A robot's forearm is rolled by a reducer with a hollow input. Your part brings the drive to it from a motor beside the axis, and lets another shaft pass through its middle.

Positions run along the axis from the rear face of the gear teeth.
- Motor pinion: 32 teeth, module 1.5, 20°, 54 mm off the axis, face 0 to 10.
- Carrying bearing, 50 × 65 × 7, in the housing at 15 to 22.
- Reducer input: internal spline, module 1, 46 teeth, 20°, tooth tips on 44 mm, from 38 to 69.
- Inner shaft: 32 mm thick within your part, with a 39 mm gear hub on it from the rear up to 23. Its own bearing, 30 × 42 × 7, runs inside your part at 24.5 to 31.5 and needs 0.6 mm to move forward as the arm warms.

Peak torque 15 N m, 3,400 rpm, in grease. 1,500 a year.

Gear, bearing seats and spline must run true to each other, so I make them as one piece. The pinion and centre distance call for 40 teeth. The part is turned from 16MnCr5 bar, gear and spline are hobbed, and after case-hardening both bearing seats are ground.

From the rear come the 63 mm gear, a 54 mm shoulder, the 50 mm seat for the carrying bearing, a 43 mm neck from 37 to 49, and the spline from 49 to 65. The hob runs out over the neck, which also passes inside the reducer's 44 mm tooth tips.

Inside, a 42 mm bore runs to 32.1, clears the 39 mm gear hub by 1.5 mm all round and gives the inner bearing its 0.6 mm. Beyond it a 37 mm bore clears the 32 mm shaft by 2.5 mm all round. That leaves a 3 mm wall at the neck, where 15 N m makes only about 2 MPa of shear.

CAD program (CadQuery, mm):

```python
"""J4 drive sleeve. z runs forward along the axis, and the rear face of the gear teeth lies at z = 175."""

import math
import cadquery as cq

TIGHT, EASY = 0.006, 0.01  # in the seat of a bearing ring that is pressed (k5; twice that in a housing, and from 50 up), and of one that slides (H6); the bearings have C3 clearance


def polar(radius, angle):
    return radius * math.cos(math.radians(angle)), radius * math.sin(math.radians(angle))


BEARINGS = {"6810": (50, 65, 7), "6806": (30, 42, 7)}
WRIST_MODULE = 1.5
WRIST_GEAR_TEETH = 40
WRIST_FACE = 10
BACKLASH = 0.1
SPLINE_MODULE, SPLINE_TEETH, SPLINE_NECK, SPLINE_RUN_OUT = 1, 46, 43, 12
TUBE_OUTSIDE = 34  # the inner shaft; it is 34 thick only farther forward, and 32 within this sleeve
TUBE_FLOAT = 0.6
GEAR_FLOOR = 189
J4_SEAT = 208
GEAR_PLANE = 175
REAR_BEARING = 199.5
CHAMFER = 0.5


def tooth_half_angle(module, teeth, radius):
    """Half the angle that a 20 degree involute tooth spans at a radius."""
    pitch, pressure = module * teeth / 2, math.radians(20)
    there = math.acos(min(pitch * math.cos(pressure) / radius, 1))
    return (math.pi * module / 2 - BACKLASH / 2) / (2 * pitch) + math.tan(pressure) - pressure - math.tan(there) + there


def toothed(module, teeth, at):
    """The outline of a spur gear with a tooth on +x; the tips stand 0.3 beyond the blank."""
    pitch = module * teeth / 2
    root, tip = pitch - 1.25 * module, pitch + module + 0.3
    foot = max(root + 0.4 * module, pitch * math.cos(math.radians(20)))
    flank = [(r, math.degrees(tooth_half_angle(module, teeth, max(r, foot)) + 0.2 * module / root * (r == root)))
             for r in (root, foot, (foot + tip) / 2, tip)]

    outline = cq.Workplane("XY", origin=(0, 0, at))
    for k in range(teeth):
        middle = 360 * k / teeth
        rising = [polar(r, middle - angle) for r, angle in flank]
        falling = [polar(r, middle + angle) for r, angle in reversed(flank)]
        outline = outline.lineTo(*rising[0]) if k else outline.moveTo(*rising[0])
        outline = (
            outline.lineTo(*rising[1])
            .threePointArc(rising[2], rising[3])
            .lineTo(*falling[0])
            .threePointArc(falling[1], falling[2])
            .lineTo(*falling[3])
        )
    return outline.close()


def spline_outline(module, teeth):
    """The section of a splined shaft with a tooth on +x; so short a flank is as good as straight."""
    pitch, lean = module * teeth / 2, math.tan(math.radians(20))
    flank = [(pitch + h, math.degrees((math.pi * module / 4 - h * lean) / pitch)) for h in (-1.25 * module, 1.2 * module)]
    return [polar(r, 360 * k / teeth + side * angle) for k in range(teeth) for side in (-1, 1) for r, angle in flank[::-side]]


def tips(module, teeth):
    return module * (teeth + 2)


start, end = J4_SEAT + 16, J4_SEAT + 32  # the splines
gear_end = GEAR_PLANE + WRIST_FACE
hub_end = GEAR_FLOOR + 1
seat_end = start - SPLINE_RUN_OUT
bore_end = REAR_BEARING + BEARINGS["6806"][2] + TUBE_FLOAT

gear_radius = tips(WRIST_MODULE, WRIST_GEAR_TEETH) / 2
hub_radius = 54 / 2
seat_radius = BEARINGS["6810"][0] / 2 + TIGHT
neck_radius = SPLINE_NECK / 2
spline_radius = tips(SPLINE_MODULE, SPLINE_TEETH) / 2
bore_radius = (BEARINGS["6806"][1] + EASY) / 2
tube_radius = (TUBE_OUTSIDE + 3) / 2

# The half section of the turned piece; each square proud edge is chamfered
profile = [
    (bore_radius + CHAMFER, GEAR_PLANE),
    (gear_radius - CHAMFER, GEAR_PLANE),
    (gear_radius, GEAR_PLANE + CHAMFER),
    (gear_radius, gear_end - CHAMFER),
    (gear_radius - CHAMFER, gear_end),
    (hub_radius, gear_end),
    (hub_radius, hub_end - CHAMFER),
    (hub_radius - CHAMFER, hub_end),
    (seat_radius, hub_end),
    (seat_radius, seat_end - CHAMFER),
    (seat_radius - CHAMFER, seat_end),
    (neck_radius, seat_end),
    (neck_radius, start),
    (spline_radius - CHAMFER, start),
    (spline_radius, start + CHAMFER),
    (spline_radius, end - CHAMFER),
    (spline_radius - CHAMFER, end),
    (tube_radius + CHAMFER, end),
    (tube_radius, end - CHAMFER),
    (tube_radius, bore_end + CHAMFER),
    (tube_radius + CHAMFER, bore_end),
    (bore_radius, bore_end),
    (bore_radius, GEAR_PLANE + CHAMFER),
]
blank = cq.Workplane("XZ").polyline(profile).close().revolve(360, (0, 0, 0), (0, 1, 0))

gear_teeth = toothed(WRIST_MODULE, WRIST_GEAR_TEETH, GEAR_PLANE - 1).extrude(end - GEAR_PLANE + 2)

spline_gaps = (
    cq.Workplane("XY", origin=(0, 0, start))
    .circle(spline_radius + 0.5)
    .polyline(spline_outline(SPLINE_MODULE, SPLINE_TEETH))
    .close()
    .extrude(end - start)
)

result = blank.intersect(gear_teeth).cut(spline_gaps)
```
